- Middle stage of the reducer that turns a wiping disc: it takes the motion from a worm and passes it to an output gear.
- Number needed: 100,000 a year.
- It turns on a fixed steel pin, 4 mm across. Datum: pin's axis, and the face z = 0 on which it stands. A stop above lies at z = 14.3 mm.
- Worm: steel, single start, right-handed, module 0.7, pitch diameter 5.6 mm, lead angle 7.2°. Its axis passes 22.56 mm from the pin at z = 11 mm. It turns at up to 9,000 rpm.
- Output gear: 52 teeth, module 1, 20°, profile shift -0.4, at 31 mm centres, z = 0 to 7.5 mm.
- Reduction from worm to output: 291 to 1.
- Output torque: 1.5 N m in work, 2.3 N m at most.
- Greased, in a closed case.

With 52 teeth on the output gear, 31 mm centres call for a pinion of 10 teeth, a step of 5.2. The worm must then give 291 / 5.2 = 56, so the wheel has 56 teeth.

Wheel and pinion are one piece of acetal, which slides well on the steel worm and pin. The pinion is moulded with the blank; the bore is then reamed to 4.1 mm and the wheel's helical teeth are hobbed.

At the limit the worm's tooth force is 2.3 N m / 5.2 / 0.96 / 19.8 mm = 23 N, which a 6 mm wide rim takes. The pinion carries far more, 2.3 N m / 26 mm = 88 N, so it is 8 mm wide, with 0.4 mm fillets at the roots. A profile shift of +0.4 matches the gear's and keeps ten teeth almost free of undercut. The tips are cut back by 0.12 mm so that they keep a land.

The wheel is hollowed from above to a 1.8 mm web. At 14 mm high, the piece has 0.3 mm of play under the stop.

The model, in CadQuery:

```python
"""Worm wheel. The worm wheel with its pinion underneath; the pinion stands on z = 0. Unfinished, it is the moulding before it is reamed and hobbed."""

import math
import cadquery as cq

DRAFT = 1
SLOPE = math.tan(math.radians(DRAFT))
LEAD_IN = 0.4
GEAR_MODULE = 1
PINION_TEETH = 10
PINION_SHIFT = 0.4
GEAR_BACKLASH = 0.1
PINION_TOPPING = 0.12  # taken off the pinion's tips, so that they keep a land
GEAR_ROOT_R = 0.4  # fillets at the roots of the moulded teeth
WORM_MODULE, WORM_WHEEL_TEETH, WORM_PITCH_D, WORM_BACKLASH = 0.7, 56, 5.6, 0.05
PRESSURE_ANGLE = 20
HELIX = math.degrees(math.asin(WORM_MODULE / WORM_PITCH_D))
WORM_LEAD = math.pi * WORM_MODULE / math.cos(math.radians(HELIX))
WORM_WHEEL_R = WORM_WHEEL_TEETH * WORM_LEAD / (2 * math.pi)
PINION_W = 8
WORM_WHEEL_W = 6
PIN_D = 4
IDLER_BORE = 4.1


def polar(r, degrees):
    return r * math.cos(math.radians(degrees)), r * math.sin(math.radians(degrees))


def turned(*profile):
    """The solid of revolution about z of a profile of (radius, z) corners."""
    return cq.Workplane("XZ").polyline(profile).close().revolve(360, (0, 0), (0, 1))


def hoop(inside, outside, root, tip):
    """A round wall with those diameters at its tip, drafted on both faces."""
    grow = abs(tip - root) * SLOPE
    return turned((inside / 2, tip), (outside / 2, tip), (outside / 2 + grow, root), (inside / 2 - grow, root))


def gear_outline(module, teeth, shift=0, backlash=GEAR_BACKLASH, helix=0, topping=0, root_r=0):
    """Involute teeth, the first on +x, with fillets of root_r at their roots."""
    angle = math.atan(math.tan(math.radians(PRESSURE_ANGLE)) / math.cos(math.radians(helix)))
    pitch = module * teeth / 2 / math.cos(math.radians(helix))
    base, tip, root = pitch * math.cos(angle), pitch + module * (1 + shift) - topping, pitch - module * (1.25 - shift)

    def half(r):
        roll = math.acos(base / max(r, base))
        return (math.pi * pitch / teeth + 2 * shift * module * math.tan(angle) - backlash) / (2 * pitch) + math.tan(angle) - angle - math.tan(roll) + roll

    def flank(r, side, k):
        return polar(r, k * 360 / teeth + side * math.degrees(half(r)))

    centres = root + root_r
    if centres > math.hypot(base, root_r):  # the fillet meets the involute
        foot = heel = math.hypot(base, math.sqrt(centres ** 2 - base ** 2) - root_r)
        toe = half(centres) + root_r / base
    else:  # it meets the radial stretch under the base circle
        foot, heel = base, math.sqrt(centres ** 2 - root_r ** 2)
        toe = half(base) + math.asin(root_r / centres)
    radii = [foot + (tip - foot) * t for t in (0, 0.2, 0.55, 1)]
    outline = cq.Workplane("XY").moveTo(*flank(foot, -1, 0))
    for k in range(teeth):
        outline = (
            outline.spline([flank(r, -1, k) for r in radii[1:]], includeCurrent=True)
            .lineTo(*flank(tip, 1, k))
            .spline([flank(r, 1, k) for r in radii[-2::-1]], includeCurrent=True)
        )
        if foot > heel:
            outline = outline.lineTo(*flank(heel, 1, k))
        if root_r:
            outline = outline.radiusArc(polar(root, k * 360 / teeth + math.degrees(toe)), root_r)
        outline = outline.lineTo(*polar(root, (k + 1) * 360 / teeth - math.degrees(toe)))
        if root_r:
            outline = outline.radiusArc(flank(heel, -1, k + 1), root_r)
        if foot > heel:
            outline = outline.lineTo(*flank(foot, -1, k + 1))
    return outline.close()


finished = True

top, tip_d = PINION_W + WORM_WHEEL_W, 2 * (WORM_WHEEL_R + WORM_MODULE)
if finished:
    teeth = gear_outline(WORM_MODULE, WORM_WHEEL_TEETH, backlash=WORM_BACKLASH, helix=HELIX).val()
    twist = math.degrees(WORM_WHEEL_W / 2 * math.tan(math.radians(HELIX)) / WORM_WHEEL_R)
    sections = [
        teeth.moved(cq.Location((0, 0, PINION_W), (0, 0, -twist))),
        teeth.moved(cq.Location((0, 0, top), (0, 0, twist))),
    ]
    wheel = cq.Workplane(obj=cq.Solid.makeLoft(sections, True))
    bore = cq.Workplane("XY").circle(IDLER_BORE / 2).extrude(top)
else:
    wheel = turned((0, PINION_W), (tip_d / 2 + 0.03, PINION_W), (tip_d / 2 - 0.04, top), (0, top))
    core_r = (IDLER_BORE - 0.8) / 2
    bore = turned((0, 0), (core_r + top * SLOPE, 0), (core_r, top), (0, top))

pinion = gear_outline(
    GEAR_MODULE, PINION_TEETH, PINION_SHIFT, topping=PINION_TOPPING, root_r=GEAR_ROOT_R
).extrude(PINION_W)
lead_in = turned(
    (0, 0), (IDLER_BORE / 2 + LEAD_IN, 0), (IDLER_BORE / 2 - LEAD_IN, 2 * LEAD_IN), (0, 2 * LEAD_IN)
)

result = (
    wheel.union(pinion)
    .cut(hoop(PIN_D + 4, tip_d - 6, top, PINION_W + 1.8))
    .cut(bore)
    .cut(lead_in)
)
```
